- A disc for a toy robot's driven wheels. Two sit side by side on each axle; the outer one wears a ring tyre.
- Datum: the disc's mid-plane on the axle's axis.
- Axle: cross-shaped, 4.75 mm across, ribs 1.8 mm. It must drive the disc without slip.
- Neighbours' faces: 2.1 mm from the mid-plane.
- Tyre: 31 mm outside. Its foot is 1.2 mm wide at a 21.1 mm bore and widens to 2.4 mm at 24.1 mm. It must be stretched on and stay.
- Builders also push 4.8 mm pins through the disc off centre.
- Loads: 30 N downward; 0.09 N m at most from the motor.
- Hard indoor floors.
- Four a product, 240,000 a year.

The tyre sets the rim. A groove with a 21.6 mm root stretches the 21.1 mm foot by about 2.5%, and its walls open from 1.2 to 2.4 mm to match. The disc is 24 mm across and 3.8 mm wide, which leaves 0.2 mm to each neighbour.

I mould it in ABS, with two slides for the groove. To keep the walls even, a 1.3 mm web joins the rim to a 7.4 mm hub, and 1.1 mm of rim remains under the groove. The cross bore drives the disc, and short crush ribs at its middle grip the axle.

Six 4.9 mm holes take pins. They sit 7.2 mm from the centre, not on the system's 8 mm. At 8 mm they would cut into the rim and leave 0.35 mm under the groove. The gate is on the rim's side face, away from the tyre.

The model, in CadQuery:

```python
"""Pulley wheel."""

import math
import cadquery as cq

M = 8  # hole pitch, one module
THICK = 7.8  # a beam along its holes
WIDE = 7.4  # a beam across its holes
HOLE = 4.9  # standard pin hole, at its waist
DRAFT = 0.6
AXLE = 4.75
AXLE_RIB = 1.8
AXLE_PLAY, AXLE_GRIP = 0.15, 0.09  # a cross bore clears the axle's flanks, and its crush ribs grip them
CRUSH_R, CRUSH_AT, CRUSH_HALF = 0.35, 1.55, 1
GEAR_WEB = 1.3
PULLEY_D, PULLEY_WIDE, PULLEY_RIM = 24, 3.8, 19.4
GROOVE_ROOT, GROOVE_FLOOR, GROOVE_MOUTH = 21.6, 1.2, 2.4
PULLEY_HOLES_AT = 7.2  # drawn in from one module to leave a wall under the groove


def cross(play=0):
    """The section of the standard cross axle, or of a bore that takes it."""
    r = AXLE / 2 + play / 6
    h = (AXLE_RIB + play) / 2
    tip = math.sqrt(r**2 - h**2)
    return (
        cq.Workplane("XY")
        .moveTo(tip, -h)
        .threePointArc((r, 0), (tip, h))
        .lineTo(h, h)
        .lineTo(h, tip)
        .threePointArc((0, r), (-h, tip))
        .lineTo(-h, h)
        .lineTo(-tip, h)
        .threePointArc((-r, 0), (-tip, -h))
        .lineTo(-h, -h)
        .lineTo(-h, -tip)
        .threePointArc((0, -r), (h, -tip))
        .lineTo(h, -h)
        .close()
    )


def cross_bore():
    """A cross bore through one module along Z, with its crush ribs at the waist."""
    beside = AXLE_RIB - AXLE_GRIP + 2 * CRUSH_R
    bore = cross(AXLE_PLAY).extrude(M / 2, taper=-DRAFT).mirror("XY", union=True)
    for across, along in ((2 * CRUSH_AT, beside), (beside, 2 * CRUSH_AT)):
        ribs = (
            cq.Workplane("XY")
            .workplane(offset=-CRUSH_HALF)
            .rarray(across, along, 2, 2)
            .circle(CRUSH_R)
            .extrude(2 * CRUSH_HALF)
        )
        bore = bore.cut(ribs)
    return bore


side = PULLEY_WIDE / 2
half = [(GROOVE_ROOT / 2, GROOVE_FLOOR / 2), (PULLEY_D / 2, GROOVE_MOUTH / 2), (PULLEY_D / 2, side), (PULLEY_RIM / 2 + 0.3, side),
        (PULLEY_RIM / 2, GEAR_WEB / 2), (WIDE / 2 + 0.3, GEAR_WEB / 2), (WIDE / 2, side), (0, side)]
holes = (
    cq.Workplane("XY")
    .workplane(offset=-THICK)
    .polarArray(PULLEY_HOLES_AT, 0, 360, 6)
    .circle(HOLE / 2)
    .extrude(2 * THICK)
)

result = (
    cq.Workplane("XZ")
    .polyline([(r, -z) for r, z in half[::-1]] + half)
    .close()
    .revolve(360, (0, 0), (0, 1))
    .cut(cross_bore())
    .cut(holes)
)
```
